- Two parallel rods guide a sprung motor bracket on a robot's flipper. This piece ties their free ends together and stops the bracket's outward travel.
- Datum: the plane through the rod ends, and the midpoint between the rods.
- Rods: 9.96 mm across, at x ±12, each with an M5 thread 10 mm deep in its end.
- Bracket: two bush flanges, 22 mm across and concentric with the rods, must stop 4 mm below the rod ends.
- Beside it: screw heads on the bracket pass 10.8 mm from the plane of the rods, on one side.
- Load: the springs still push with about 150 N at the stop; knocks come on top.
- Mud and rain. It comes off whenever the bracket is removed.
- 10 a year.

A small block does both jobs. I mill it from 6061, tumble it and anodise it.

It is 46 mm wide, which reaches the outer edges of both 22 mm flanges, so they land flat on it. Across the rods it is 20 mm, or 10 mm each side of their plane. That leaves 0.8 mm to the passing screw heads, and being symmetrical it can go on either way round.

Each rod enters a 10 mm seat, 4 mm deep, with a lead-in. The seats set the stop 4 mm below the rod ends and hold the spacing without relying on the screws. Above them 8 mm of metal remains, with 5.5 mm holes for M5. A 16 mm screw then has 8 mm of thread in the rod.

The stop load of 150 N is small for two M5 screws; the 12 mm height is there for the seats and for knocks.

CAD program (build123d, mm):

```python
"""Rod cap. z = 0 is the face that stops the bush flanges, 4 mm below the rod ends; z points away from the bracket."""

from build123d import *

CLEAR = {3: 3.4, 4: 4.5, 5: 5.5, 6: 6.6}
LEAD_IN = 0.5
ROD_X = 12
ROD_D = 10
BLOCK_WIDE = 46
CAP_T, CAP_H, CAP_SEAT = 20, 12, 4


def pair(x, y):
    return [(-x, y), (x, y)]


def at_height(z, points):
    return [(x, y, z) for x, y in points]


BELOW = (Align.CENTER, Align.CENTER, Align.MAX)


def facing(way, points):
    return Locations(*[Plane(p, z_dir=way).location for p in points])


def bore(d, depth):
    Cylinder(d / 2, depth, align=BELOW, mode=Mode.SUBTRACT)


def seat(d, depth):
    """A bore that something fits, with its lead-in."""
    bore(d, depth)
    Cone(d / 2, d / 2 + LEAD_IN, LEAD_IN, align=BELOW, mode=Mode.SUBTRACT)


with BuildPart() as cap:
    with BuildSketch():
        RectangleRounded(BLOCK_WIDE, CAP_T, 3)
    extrude(amount=CAP_H)
    with facing((0, 0, -1), at_height(0, pair(ROD_X, 0))):
        seat(ROD_D, CAP_SEAT)
        bore(CLEAR[5], CAP_H)

result = cap.part
```
